Sections of an indoor power duct slide together on side plates. This part holds such a plate to a rail, yet must leave it free to run lengthwise while an M5 fastener is tight at 4 N m.

Take the rail's face as datum. The plate is 1.5 mm thick and stands 0.5 mm off that face. It arrives edge first, with slots 9 mm wide; one part in three sits in a closed 9 mm hole instead, and is taken off and refitted on site.

The rail's own holes under the part are up to 6.4 mm wide. Studs stand 9 mm out of the rail, and their nuts need 5 mm of that and a seat of 11.8 mm. A section holds six, so we need 12,000 a year.

The clamping force has to bypass the plate, so the bush is a solid spacer with a flange. Its shoulder is 2.2 mm long; the plate takes 0.5 + 1.5 = 2.0 mm, and 0.2 mm stays free. The fastener's force, about 4 / (0.16 × 0.005) = 5,000 N, goes straight through the shoulder into the rail.

An 8 mm shoulder has 0.5 mm of play all round in a 9 mm slot and still covers the rail's 6.4 mm holes. The 14 mm flange overlaps the slot by 2.5 mm on each side and seats the whole nut. With 1.3 mm of flange the bush is 3.5 mm high, inside the 4 mm that the stud leaves. A 0.6 mm chamfer under the flange leads the plate in, and a 5.2 mm bore passes the M5 thread.

At 12,000 a year it is cold-headed from C10C steel and zinc-plated. Turning it from 14 mm bar would cut more than half the metal away.

CAD program (build123d, mm):

```python
"""Tie bush. Its shoulder stands on the rail's web, at z = 0; the flange keeps the tie on, and its chamfer leads it in."""

from build123d import *

BUSH_D, BUSH_L, BUSH_BORE = 8, 2.2, 5.2  # clamped solid on the web; the next section's tie runs free on this shoulder
BUSH_FLANGE_D, BUSH_FLANGE_T, BUSH_LEAD, BUSH_ROOT_R = 14, 1.3, 0.6, 0.2


def circles(plane, places, diameter):
    with BuildSketch(plane) as sketch:
        with Locations(*places):
            Circle(diameter / 2)
    return sketch.sketch


with BuildPart() as bush:
    extrude(circles(Plane.XY.offset(BUSH_L), [(0, 0)], BUSH_FLANGE_D), BUSH_FLANGE_T)
    chamfer(bush.edges().group_by(Axis.Z)[0], BUSH_LEAD)
    extrude(circles(Plane.XY, [(0, 0)], BUSH_D), BUSH_L)
    fillet(bush.edges().filter_by(GeomType.CIRCLE).group_by(Axis.Z)[1].sort_by(SortBy.RADIUS)[0], BUSH_ROOT_R)
    Hole(BUSH_BORE / 2)

result = bush.part
```
